A small robot runs on two bought toy tyres, and each needs a rim: two pieces in all. Take the wheel's mid-plane as datum, with plus pointing away from the robot.

The tyre is hollow soft rubber, 30 mm across and 13 wide, with a bore of 17 mm. Its two beads are 2 mm thick and lie between 4.5 and 6.5 mm either side of the mid-plane. The tyre must not turn on the rim, nor its beads slide together.

The hub enters from the minus side. It is 6 mm round with two flats 4.6 mm apart, and its shoulder stops the rim at -5.5 mm. It goes on to +8 mm, and its last 3.5 mm must stay free for the hot-melt glue that keeps the rim on.

Drive torque is at most 3.5 mN m, both ways, as the motor reverses. The wheel may see 12 N radially when someone leans on the robot. Floors are smooth and dry.

The tyre's grip comes from stretch: an 18 mm rim opens the 17 mm bore by 6 %. Between the beads a ridge 0.7 mm high, with 45 degree flanks, keeps them apart. The rim is 11 mm wide, so each bead rests on its inner half.

I print it solid in ABS with the closed web on the bed. That web, 1.6 mm thick, joins the 1.8 mm rim wall to the centre at the hub's side only. Six spokes, 1.2 mm thick and 9 mm high, tie the open side of the wall to the boss as well, and they rise from the web without support.

The boss is 9 mm across and 10 mm high, which leaves the hub's last 3.5 mm free. Its hole follows the hub's section with 0.3 mm of play, 6.3 mm round and 4.9 mm across the flats. The edges on the web's face have 0.3 mm chamfers, since hub and tyre both enter from there.

The model, in FreeCAD:

```python
"""Rim."""

import math

import FreeCAD as App
import Part
from FreeCAD import Vector

TYRE_W = 13
TYRE_SIDE = 2
RIM_D, RIM_W, RIM_WALL = 18, 11, 1.8  # stretches the tyre's bore by 6 %
RIDGE = 0.7  # keeps the beads apart
RIM_WEB = 1.6
SPOKES, SPOKE_T, SPOKE_H = 6, 1.2, 9
RIM_BOSS_D, RIM_BOSS_H = 9, 10
RIM_PLAY = 0.3
HUB_D = 6
HUB_FLATS = 4.6


def hub_section(play=0.0):
    radius, y = (HUB_D + play) / 2, (HUB_FLATS + play) / 2
    x = math.sqrt(radius**2 - y**2)
    a, b, c, d = Vector(x, -y, 0), Vector(x, y, 0), Vector(-x, y, 0), Vector(-x, -y, 0)
    return Part.Face(Part.Wire([
        Part.Arc(a, Vector(radius, 0, 0), b).toShape(),
        Part.makeLine(b, c),
        Part.Arc(c, Vector(-radius, 0, 0), d).toShape(),
        Part.makeLine(d, a),
    ]))


r, half, bead = RIM_D / 2, RIM_W / 2, TYRE_W / 2 - TYRE_SIDE
points = [(0, -half), (r, -half), (r, -bead), (r + RIDGE, RIDGE - bead), (r + RIDGE, bead - RIDGE), (r, bead), (r, half),
          (r - RIM_WALL, half), (r - RIM_WALL, RIM_WEB - half), (0, RIM_WEB - half), (0, -half)]
profile = Part.Face(Part.makePolygon([Vector(x, 0, z) for x, z in points]))
rim = profile.revolve(Vector(0, 0, 0), Vector(0, 0, 1), 360)

boss = Part.makeCylinder(RIM_BOSS_D / 2, RIM_BOSS_H, Vector(0, 0, -half))
spoke = Part.makeBox(r - RIM_WALL / 2, SPOKE_T, SPOKE_H, Vector(0, -SPOKE_T / 2, -half))
spokes = [spoke.rotated(Vector(0, 0, 0), Vector(0, 0, 1), i * 360 / SPOKES) for i in range(SPOKES)]
rim = rim.multiFuse([boss] + spokes).removeSplitter()

hub = hub_section(RIM_PLAY).translated(Vector(0, 0, -half)).extrude(Vector(0, 0, 2 * half))
rim = rim.cut(hub).removeSplitter()

bottom_edges = [e for e in rim.Edges if abs(e.CenterOfMass.z + half) < 1e-4]
rim = rim.makeChamfer(0.3, bottom_edges)  # lead-ins for tyre and hub

result = rim
Part.show(result)
```
